- Structure of a SCARA's outer arm; holds three motors, takes up their heat and guides the tool shaft. 600 a year.
- Datum: elbow axis, underside z = 0, tool shaft at x 275.
- Elbow flange from below: spigot Ø88, six M4 on Ø96.
- Under the nose: gear Ø90 round the tool shaft; its housing takes M4 at x 275, y ±49 and x 170, y ±14.
- Screw nut's carrier: Ø114 disc on z 55, coaxial with that gear; M5 on a 52 mm radius at ±30° and ±90°. A belt pulls it toward the elbow.
- Motor plates on z 51: M5 at y ±47, 15 mm either side of x 115.3 and 190.
- Cover on z 68: M4 at x 221, y ±61.5 and x −5, y ±53.
- Port plate's supports on z 10: M5 at x 50, y ±28 and x 150, y ±50. Earth leads on z 10: M4 at x 72, y ±43.
- Dowels Ø4 from below: the elbow flange's at x −41.6, y −24, the gear housing's at x 166, y 0.
- Buffer below on M12, x 67; crash 20 kN.
- The inner arm passes at z −14. On it, 67 mm from the elbow axis, stand two stop screws for the buffer, with heads Ø13 up to z −6.
- Press force 250 N at the tool shaft.

Motors, belts and nut all go in from above, so the frame is an open tub. That also draws straight from a die: gravity cast A356, with 2° of draft outside and 1° inside. The floor is 9 mm and the wall 7.5 mm at the rim, growing thicker downward.

The nut's carrier can't have a full ring under it, as the belt has to pass. Six pads stand in from the wall instead, two of them either side of the belt, where they take its pull. The carrier's seat is cut 5 mm deep into their tops, in one set-up with the gear's bore, which makes the two coaxial. The motor plates stand on bosses tied to the wall by ribs.

The buffer's screw has a boss with 22 mm of thread. Nine slots in a block under the floor leave fins 8 mm high, which shed heat and clear the inner arm by 6 mm. The heads of its stop screws stand higher than the fins' tips, but pass 1 mm inside the fins, nearer the elbow.

CAD program (CadQuery, mm):

```python
"""Outer arm frame."""

import math
import cadquery as cq


def polar(r, angle, about=(0, 0)):
    return (about[0] + r * math.cos(math.radians(angle)), about[1] + r * math.sin(math.radians(angle)))


def circle_of(d, count, first=0, about=(0, 0)):
    return [polar(d / 2, first + k * 360 / count, about) for k in range(count)]


def both_sides(*spots):
    return [(x, side * y) for x, y in spots for side in (1, -1)]


def slope(angle):
    return math.tan(math.radians(angle))


OUTER_LENGTH = 275
QUILL_AT = (OUTER_LENGTH, 0)
FRAME_Z, FRAME_H = 247, 68
PITCH = {4: 0.7, 5: 0.8}
CLEAR = {4: 4.5, 5: 5.5}
COUNTERBORE = {4: 7.5, 5: 9.5}
RUN_OUT = 3  # pitches of core hole under a blind thread
FIT = 0.03
SEAT_PLAY = 0.08  # is added to a milled seat that takes a bought ring
LEAD_IN = 0.5
DOWEL_D = 4
BUFFER_SCREW = 12
BUFFER_D = 28
BUFFER_THREAD = 22
BUFFER_BOSS = 26
ELBOW_SPIGOT_D, ELBOW_SPIGOT_H = 88, 10
ELBOW_MOUNT_SCREW, ELBOW_MOUNT_BOLTS = 4, circle_of(96, 6)
ELBOW_MOUNT_DOWEL = polar(48, 150)
J2_STOP_R = 67
BELT_PITCH = 5
ROLL_TEETH, LIFT_MOTOR_TEETH, LIFT_NUT_TEETH = 30, 40, 52
ROLL_BELT, LIFT_BELT = 320, 550


def belt_centres(length, small, large):
    free = length - (small + large) * BELT_PITCH / 2
    return (free + math.sqrt(free**2 - 2 * ((large - small) * BELT_PITCH / math.pi) ** 2)) / 4


ROLL_MOTOR_X = OUTER_LENGTH - belt_centres(ROLL_BELT, ROLL_TEETH, ROLL_TEETH)
LIFT_MOTOR_X = OUTER_LENGTH - belt_centres(LIFT_BELT, LIFT_MOTOR_TEETH, LIFT_NUT_TEETH)
PLATE_Z = 298
PLATE_SLOTS = both_sides((-15, 47), (15, 47))
TAIL_R, NOSE_R, FLANK_R, FRAME_DRAFT = 62.5, 66, 1400, 2  # the plan at the frame's rim
FRAME_WALL, FRAME_FLOOR, FRAME_INNER_DRAFT, BOSS_D = 7.5, 9, 1, 12
RIB_DROP, RIB_NARROWER = 2, 5.5
RIB_LENGTH = 30
FIN_X, FIN_NOSE, FIN_W, FIN_H = (73, 120), 131, 70, 8
FIN_GAP, FIN_PITCH = 3, 5
FIN_SLOTS = [FIN_X[0] + 4 + k * FIN_PITCH for k in range(9)]
COVER_SCREWS = both_sides((221, 61.5), (-5, 53))
FRONT_POSTS, EARTH_BOSSES = both_sides((50, 28)), both_sides((72, 43))
FRAME_SPOT_Z, FRAME_BOSS_Z = 8, ELBOW_SPIGOT_H
SUPPORT_Z, SUPPORT_PILOT = 302, 5  # the nut support's seat, as a height over the robot's floor like FRAME_Z and PLATE_Z, and its depth
SUPPORT_WAYS, SUPPORT_BOLT_R, SUPPORT_PAD_R = (30, -30, 90, -90), 52, 53
SUPPORT_BOLTS = [polar(SUPPORT_BOLT_R, way) for way in SUPPORT_WAYS]
SUPPORT_REAR_PADS = both_sides((-30, 50))  # either side of the lift belt, so that the seat takes its pull
ROLL_PLATE_BOLTS = [(ROLL_MOTOR_X + x, y) for x, y in PLATE_SLOTS]
LIFT_PLATE_BOLTS = [(LIFT_MOTOR_X + x, y) for x, y in PLATE_SLOTS]
FRAME_SUPPORT_BOLTS = [(OUTER_LENGTH + x, y) for x, y in SUPPORT_BOLTS]
COVER_GATE, COVER_GATE_W = (165, -67), 8  # the cover's gate lies under its rim
GATE_POCKET_D, GATE_POCKET_DEPTH = 14, 0.8  # in the frame's rim, for the gate's vestige
PORTAL_LEGS = (44, 56)
PORTAL_BOLTS = both_sides((150, sum(PORTAL_LEGS) / 2))
POT_EARS, POT_TAIL_BOLTS = both_sides((0, 49)), both_sides((-105, 14))
POT_DOWEL = (-109, 0)
POT_BOLTS = [(OUTER_LENGTH + x, y) for x, y in POT_EARS + POT_TAIL_BOLTS]
ROLL_D = 90
SUPPORT_D = 114


def rod(d, z0, z1, at=((0, 0),)):
    """Upright cylinders between two heights."""
    return cq.Workplane("XY", origin=(0, 0, z0)).pushPoints(at).circle(d / 2).extrude(z1 - z0)


def tap_drill(size):
    return round(size - PITCH[size], 1)


def lead_in(d, face, way, at=(0, 0)):
    """The chamfer at the mouth of a bore that runs up (way 1) or down (way -1) from a face."""
    cone = cq.Solid.makeCone(d / 2 + LEAD_IN, d / 2, LEAD_IN, cq.Vector(at[0], at[1], face), cq.Vector(0, 0, way))
    return cq.Workplane(obj=cone)


def outer_plan(z, grow=0):
    """Round at the elbow and at the quill, with bulging flanks tangent to both."""
    a, b = FLANK_R - TAIL_R, FLANK_R - NOSE_R
    along = (a * a - b * b + OUTER_LENGTH**2) / (2 * OUTER_LENGTH)
    drop = math.sqrt(a * a - along * along)
    r = FLANK_R + grow
    tail_x, tail_y = along - along * r / a, drop * r / a - drop
    nose_x, nose_y = along + (OUTER_LENGTH - along) * r / b, drop * r / b - drop
    return (
        cq.Workplane("XY", origin=(0, 0, z))
        .moveTo(tail_x, tail_y)
        .threePointArc((-TAIL_R - grow, 0), (tail_x, -tail_y))
        .threePointArc((along, drop - r), (nose_x, -nose_y))
        .threePointArc((OUTER_LENGTH + NOSE_R + grow, 0), (nose_x, nose_y))
        .threePointArc((along, r - drop), (tail_x, tail_y))
        .close()
    )


PLATE_BOSS_H = PLATE_Z - FRAME_Z
SUPPORT_FLOOR = SUPPORT_Z - FRAME_Z
SUPPORT_PAD_H = SUPPORT_FLOOR + SUPPORT_PILOT


def boss_width(z):
    """The width at the foot of a boss of height z."""
    return BOSS_D + 2 * z * slope(FRAME_INNER_DRAFT)


# The room inside the tub, less its bosses
room = outer_plan(FRAME_H, -FRAME_WALL).extrude(FRAME_FLOOR - FRAME_H, taper=FRAME_INNER_DRAFT)
room = room.faces("<Z").edges().fillet(3)
for spots, z in [
    (COVER_SCREWS, FRAME_H),
    (ROLL_PLATE_BOLTS + LIFT_PLATE_BOLTS, PLATE_BOSS_H),
    (FRONT_POSTS + EARTH_BOSSES + PORTAL_BOLTS, FRAME_BOSS_Z),
]:
    room = room.cut(cq.Workplane("XY").pushPoints(spots).circle(boss_width(z) / 2).extrude(z, taper=FRAME_INNER_DRAFT))

# Ribs from the plate bosses to the wall
ribs = (
    cq.Workplane("XY")
    .pushPoints([(x, y + math.copysign(RIB_LENGTH / 2, y)) for x, y in ROLL_PLATE_BOLTS + LIFT_PLATE_BOLTS])
    .rect(boss_width(PLATE_BOSS_H) - RIB_NARROWER, RIB_LENGTH)
    .extrude(PLATE_BOSS_H - RIB_DROP, taper=FRAME_INNER_DRAFT)
)
room = room.cut(ribs)

# Six pads that stand in from the wall, on 250 degrees round the quill; the nut support's seat is cut into their tops
pad_places = [(polar(SUPPORT_PAD_R, way), way) for way in SUPPORT_WAYS]
pad_places += [((x, y), math.copysign(90, y)) for x, y in SUPPORT_REAR_PADS]
pad_width = boss_width(SUPPORT_PAD_H)
for spot, way in pad_places:
    pad = (
        cq.Workplane("XY", origin=(OUTER_LENGTH, 0, 0))
        .moveTo(*polar(10, way, spot))
        .slot2D(20 + pad_width, pad_width, way)
        .extrude(SUPPORT_PAD_H, taper=FRAME_INNER_DRAFT)
    )
    room = room.cut(pad)

room = room.cut(cq.Workplane("XY").moveTo(J2_STOP_R, 0).circle(BUFFER_BOSS / 2).extrude(BUFFER_THREAD, taper=FRAME_DRAFT))

# The block of fins, open round the stop buffer
fins = (
    cq.Workplane("XY", origin=((FIN_X[0] + FIN_NOSE) / 2, 0, 0))
    .placeSketch(cq.Sketch().rect(FIN_NOSE - FIN_X[0], FIN_W).vertices().fillet(2))
    .extrude(-FIN_H, taper=3)
)
buffer_room = (
    cq.Workplane("XY", origin=(J2_STOP_R, 0, 0))
    .placeSketch(cq.Sketch().rect(BUFFER_D + 2, BUFFER_D + 4).vertices().fillet(3))
    .extrude(-FIN_H, taper=-3)
)
fin_nose = (
    cq.Workplane("XZ")
    .polyline([(FIN_NOSE, 0), (FIN_X[1], -FIN_H), (FIN_NOSE, -FIN_H)])
    .close()
    .extrude(FIN_W, both=True)
)
fins = fins.cut(buffer_room).cut(fin_nose)

frame = outer_plan(0, FRAME_H * slope(FRAME_DRAFT)).extrude(FRAME_H, taper=FRAME_DRAFT).cut(room).union(fins)
frame = frame.cut(
    cq.Workplane("XY", origin=(0, 0, -FIN_H))
    .pushPoints([(x, 0) for x in FIN_SLOTS])
    .box(FIN_GAP, FIN_W, FIN_H, centered=(True, True, False))
)

FRAME_THREADS = [
    (4, 0, 8.5, POT_BOLTS),
    (5, SUPPORT_FLOOR, -13, FRAME_SUPPORT_BOLTS),
    (5, PLATE_BOSS_H, -12, LIFT_PLATE_BOLTS + ROLL_PLATE_BOLTS),
    (4, FRAME_H, -11, COVER_SCREWS),
]
FRAME_ROLL_BORE = ROLL_D + SEAT_PLAY
FRAME_ELBOW_DOWEL = (ELBOW_MOUNT_DOWEL[0], -ELBOW_MOUNT_DOWEL[1])
FRAME_POT_DOWEL = (OUTER_LENGTH + POT_DOWEL[0], POT_DOWEL[1])

# Elbow flange and stop buffer
frame = (
    frame.cut(rod(ELBOW_SPIGOT_D, 0, FRAME_FLOOR + 3))
    .cut(lead_in(ELBOW_SPIGOT_D, 0, 1))
    .cut(rod(CLEAR[ELBOW_MOUNT_SCREW], 0, FRAME_FLOOR, ELBOW_MOUNT_BOLTS))
    .cut(rod(COUNTERBORE[ELBOW_MOUNT_SCREW], FRAME_SPOT_Z, FRAME_FLOOR + 3, ELBOW_MOUNT_BOLTS))
    .cut(rod(BUFFER_SCREW, 0, BUFFER_THREAD, [(J2_STOP_R, 0)]))
    .cut(rod(DOWEL_D + FIT, 0, FRAME_FLOOR, [FRAME_ELBOW_DOWEL, FRAME_POT_DOWEL]))
)

# The seats of the roll reducer and of the nut support, finished in one set-up
frame = (
    frame.cut(rod(FRAME_ROLL_BORE, 0, FRAME_FLOOR, [QUILL_AT]))
    .cut(lead_in(FRAME_ROLL_BORE, 0, 1, QUILL_AT))
    .cut(rod(SUPPORT_D, SUPPORT_FLOOR, SUPPORT_PAD_H, [QUILL_AT]))
    .cut(lead_in(SUPPORT_D, SUPPORT_PAD_H, -1, QUILL_AT))
)

# Bosses
for size, face, depth, spots in FRAME_THREADS:
    # Blind threads into a face, downward if depth is negative, with the core hole beyond
    core = depth + math.copysign(RUN_OUT * PITCH[size], depth)
    frame = frame.cut(rod(size, face, face + depth, spots)).cut(rod(tap_drill(size), face, face + core, spots))
frame = frame.cut(rod(5, 0, FRAME_BOSS_Z, FRONT_POSTS + PORTAL_BOLTS)).cut(rod(4, 0, FRAME_BOSS_Z, EARTH_BOSSES))

# The pocket under the cover's gate
gate_pocket = (
    cq.Workplane("XY", origin=(0, 0, FRAME_H))
    .moveTo(COVER_GATE[0], COVER_GATE[1] + GATE_POCKET_D / 2)
    .slot2D(COVER_GATE_W + 2 + GATE_POCKET_D, GATE_POCKET_D)
    .extrude(-GATE_POCKET_DEPTH)
)
frame = frame.cut(gate_pocket)

result = frame
```
